Staff operate a delivery robot at its head, a shallow welded steel box. This part is the panel they face.

Origin at the panel's centre, x across, y up the panel:

- Surrounding band, to be welded to: inside 245.6 x 167.6, corners R28.8.
- Touchscreen: glass 165 x 100 and 1.2 thick, to lie flush with the outside. It is held from inside at four points, x = ±104, y = ±16, with M3. Its ears reach to y = ±25.
- Emergency stop: 22 mm thread, 40 mm head, nut 26 across flats. It must stand beside the screen, not hang past the head's edge at x = ±124, and be easy to strike.
- Brake release button: 19 mm thread, nut 22 across flats.
- A 150 N push near the top edge must leave no bend.

One per robot, 200 a year, painted after welding.

The glass is 1.2 mm thick, so a panel of 1.2 mm DC01 brings it flush. The opening is 167 x 102 mm, 1 mm larger all round. The outline leaves 0.1 mm to the band for the weld.

The stop button has one place across the panel. Its 40 mm head must fit between the glass at 82.5 mm and the head's edge at 124 mm, so it is centred at 103 mm. It sits at y = 42, where its nut clears the screen's ears. The release button mirrors it on the other side, well away from a hand that strikes the stop. Their holes are 22.3 and 19.3 mm.

Four 3 mm holes take flush M3 studs, so no screw head shows and the screen is fixed from inside. All cuts are made by laser. Welded into the band, the panel braces it against the push.

The model, in FreeCAD:

```python
"""Head face."""

import FreeCAD as App
import Part
from FreeCAD import Vector

SKIN = 1.2
FIT_UP = 0.1  # gap at a seam before welding
STOP_THREAD = 22
SWITCH_THREAD = 19
HEAD_W = 248
HEAD_H = 170
HEAD_R = 30
HEAD_STOP_AT, RELEASE_AT = (-103, 42), (103, 42)  # beside the touchscreen, 1.2 m above the floor
TOUCH_GLASS = (165, 100)
TOUCH_STUDS = (208, 32)


def rounded_plate(width, height, radius):
    plate = Part.makeBox(width, height, SKIN, Vector(-width / 2, -height / 2, 0))
    corners = [e for e in plate.Edges if e.BoundBox.ZLength > SKIN / 2]
    return plate.makeFillet(radius, corners)


inset = SKIN + FIT_UP
face = rounded_plate(HEAD_W - 2 * inset, HEAD_H - 2 * inset, HEAD_R - inset)
cuts = [rounded_plate(TOUCH_GLASS[0] + 2, TOUCH_GLASS[1] + 2, 4)]
for x in (-TOUCH_STUDS[0] / 2, TOUCH_STUDS[0] / 2):
    for y in (-TOUCH_STUDS[1] / 2, TOUCH_STUDS[1] / 2):
        cuts.append(Part.makeCylinder(3 / 2, SKIN, Vector(x, y, 0)))  # M3 flush studs
for at, thread in ((HEAD_STOP_AT, STOP_THREAD), (RELEASE_AT, SWITCH_THREAD)):
    cuts.append(Part.makeCylinder((thread + 0.3) / 2, SKIN, Vector(*at, 0)))  # IEC 60947-5-1 panel hole for the stop button

result = face.cut(cuts)
Part.show(result)
```
